We need 100,000 small pulleys a year to drive the sweeping roller of a robot vacuum. The pulley sits on a motor's knurled 2.3 mm shaft and drives a 40-tooth pulley 25.9 mm away through a GT2 belt, 2 mm pitch and 4 mm wide, with a reduction of 2.5:1. Heights count from the motor's mounting face. The belt runs from 7.3 to 11.3 mm, the shaft ends at 12 and a cover closes the space at 13. Two screw heads rise to 4.4 mm, their inner edges 5.5 mm from the shaft's axis. The large pulley has a flange only on the side away from the motor. The motor turns at 9,750 rpm, and a jammed roller asks 0.02 N m of it.

A reduction of 2.5 from 40 teeth gives 16 teeth, 9.7 mm across the tips. The belt wraps about 146° of it, so six teeth share the load. At a jam they carry 0.02 / 0.0051 = 4 N.

The belt needs a guide on the motor's side only, since the large pulley guards the other. One flange of 12.2 mm does that, 0.2 mm from the belt's edge. With no second flange the teeth draw straight out of the mould. The flange is wider than the space between the screw heads, so a 6 mm hub below holds it 1.7 mm above them.

The toothed part is 4.4 mm long, 0.2 mm more than the belt on each side, and ends at 11.5 mm, short of the cover. Acetal runs well against a belt and moulds precisely. The bore is 0.04 mm under the shaft's size, so the knurl bites when the pulley is pressed on.

The model, in CadQuery:

```python
"""Motor pulley. z = 0 is the hub's foot, which is pressed on to 4.6 mm above the motor's mounting face."""

import math
import cadquery as cq

TIGHT = 0.04
ROLLER_SHAFT = 2.3
BELT_PITCH = 2
BELT_W = 4
SMALL_PULLEY_N = 16
BELT_LINE = 0.25


def pulley_r(count):
    return count * BELT_PITCH / 2 / math.pi


def pulley_teeth(count):
    """The outline of a GT2 pulley."""
    r = pulley_r(count) - BELT_LINE
    return (
        cq.Sketch()
        .circle(r)
        .parray(r, 0, 360, count)
        .slot(1.5 - 1.15, 1.15, mode="s")
        .reset()
    )


pulley = (
    cq.Workplane("XY")
    .circle(6 / 2)
    .extrude(1.5)
    .faces(">Z")
    .workplane()
    .circle(pulley_r(SMALL_PULLEY_N) + 1)
    .extrude(1)
    .faces(">Z")
    .workplane()
    .placeSketch(pulley_teeth(SMALL_PULLEY_N))
    .extrude(0.4 + BELT_W)
    .faces(">Z")
    .workplane()
    .hole(ROLLER_SHAFT - TIGHT)
)

result = pulley
```
